This arm carries one motor of a small racing quadcopter, and 8,000 are needed a year. Measured outward from the frame's centre along the arm, and sideways from its axis, three M3 bolts clamp it between two plates at (29, 0), (41.7, 6.8) and (45, -6.8) mm; two of the four corners have this pattern mirrored. A foam pad 14.5 mm wide is glued below, 61.5 to 92.5 mm out. An M3 screw of the electronics crosses the axis at 21.6 mm and must stay in place when a broken arm is pulled outward. The motor sits at 110 mm: 28 mm across, M3 screws on the 16 x 19 mm pattern either way round, with a free hole of at least 6.5 mm for its shaft end. It pulls up with 8 N. The bolts also locate the arm, because propeller tips pass about 1 mm from the body. Low price ranks above stiffness, and a rise of up to 2 mm at the motor is accepted. Crashes are frequent.

Price points to phenolic laminate, routed flat with the sheet's fibres along the arm. At the bolt 41.7 mm out, 8 N on a 68 mm lever gives 546 N·mm. With 4 mm thickness and 20.9 mm width less the hole, that is 11.5 MPa, far below the laminate's strength. Thickness is there for stiffness: taking 7 GPa, the motor rises about 1.2 mm, and a 3 mm arm would let it rise more than the 2 mm allowed.

The arm tapers from 22 mm at the clamp to under 15 mm at the neck, since the moment falls toward the motor. That still backs the foam pad's full width. It then widens to nearly 29 mm to back almost all of the motor's base. Four slots at 45 degrees take both screw spacings, and a 7.5 mm hole clears the shaft.

The root is an open fork, 3.2 mm wide, round the electronics' screw, so the arm slides straight out. Bolt holes are reamed to 3.05 mm to locate it. The part is flat with no top or bottom, so turning it over gives the mirrored pattern.

The model, in build123d:

```python
"""Arm. One outline serves all four corners; two arms are turned over. With its three bolts out, an arm slides off the stack's screw."""

from math import sqrt
from build123d import *

ARM_T = 4
M3_CLEAR = 3.2
M3_CLOSE = 3.05  # reamed, so that the bolts locate the arms; each arm is pressed away from the nose or tail while its bolts are tightened
TAB_LEAD_IN = 0.4
MOTOR_R = 110
ROOT_U = 17.5
ARM_HALF = [(ROOT_U, 3.5, 1), (31, 11.1, 1.5),  # the forked root, which packs the clamp plates at the stack's screws
            (95.5, 7.2, 4), (100.3, 14.6, 4), (120.5, 12.2, 4.5), (127, 0, 18)]
ARM_BOLTS = [(29, 0), (41.7, 6.8), (45, -6.8)]
SHAFT_HOLE_D = 7.5
MOTOR_SLOT_IN, MOTOR_SLOT_OUT = 6.4, 9.7  # M3 motor screws on the 16 x 19 mm pattern, either way round
STACK = 30.5


def outline(corners):
    """A flat shape from its corners (x, y, radius)."""
    with BuildSketch() as shape:
        Polygon(*[corner[:2] for corner in corners], align=None)
        for x, y, radius in corners:
            if radius:
                fillet(shape.vertices().sort_by_distance((x, y, 0))[0], radius)
    return shape.sketch


def both_sides(half):
    """Corners of the +y half, and their mirror images."""
    return half + [(x, -y, radius) for x, y, radius in reversed(half) if y]


with BuildPart() as arm:
    extrude(outline(both_sides(ARM_HALF)), ARM_T, dir=(0, 0, 1))
    with BuildSketch():
        with Locations((MOTOR_R, 0)):
            Circle(SHAFT_HOLE_D / 2)
            with PolarLocations((MOTOR_SLOT_IN + MOTOR_SLOT_OUT) / 2, 4, start_angle=45):
                SlotCenterToCenter(MOTOR_SLOT_OUT - MOTOR_SLOT_IN, M3_CLEAR)
        SlotCenterPoint((ROOT_U, 0), (STACK / sqrt(2), 0), M3_CLEAR)
    extrude(amount=ARM_T, mode=Mode.SUBTRACT)
    fillet(arm.edges().filter_by(Axis.Z).sort_by_distance((ROOT_U, 0, 0))[:2], 2 * TAB_LEAD_IN)
    with Locations(*ARM_BOLTS):
        Hole(M3_CLOSE / 2)

result = arm.part
```
